Where two laboratory tables are bolted together, their frames must keep a fixed distance, because the worktops overhang. This part sits on each bolt between them.

- Frame faces: parallel, 30 apart.
- Bolt: M8, tightened to about 10 kN.
- In each frame the bolt runs in a steel bush that ends flush with the face, 9 inside and 14 outside. Round the bush the frame is only 2 mm tube wall, which must not carry the clamping force alone.
- The part is taken out whenever the tables are separated, and goes back in by hand.
- Damp air and splashes of acid.
- Ten a year.

A plain sleeve does this. The bolt's force has to pass straight from bush to bush, so the sleeve's wall must overlap theirs. I use 304 tube of 16 outside and 3 wall. Its bore of 10 slips easily over the M8 bolt, and its wall covers the bush from 10 to 14 diameter.

That contact ring has 75 mm², so 10 kN presses with 133 MPa, below the 205 or so at which 304 yields. The sleeve's own section is 123 mm², at 82 MPa.

The length is 30, with square ends, since a slanting cut would pull the tables out of line. It is sawn from tube and stays loose, so it comes away with the bolt.

CAD program (OpenSCAD, mm):

```openscad
// Link spacer.

$fn = 96;

INSET = 10;
LONG_L = 1550;
LONG_X = 650;
SHORT_X = 2210;
LINK_D = 16;
LINK_WALL = 3;
LINK_L = SHORT_X - LONG_X - LONG_L + 2 * INSET;

module tube(length, d, wall) {
    rotate([90, 0, 90])
        linear_extrude(height = length, center = true)
            difference() {
                circle(d = d);
                circle(r = d / 2 - wall);
            }
}

tube(LINK_L, LINK_D, LINK_WALL);
```
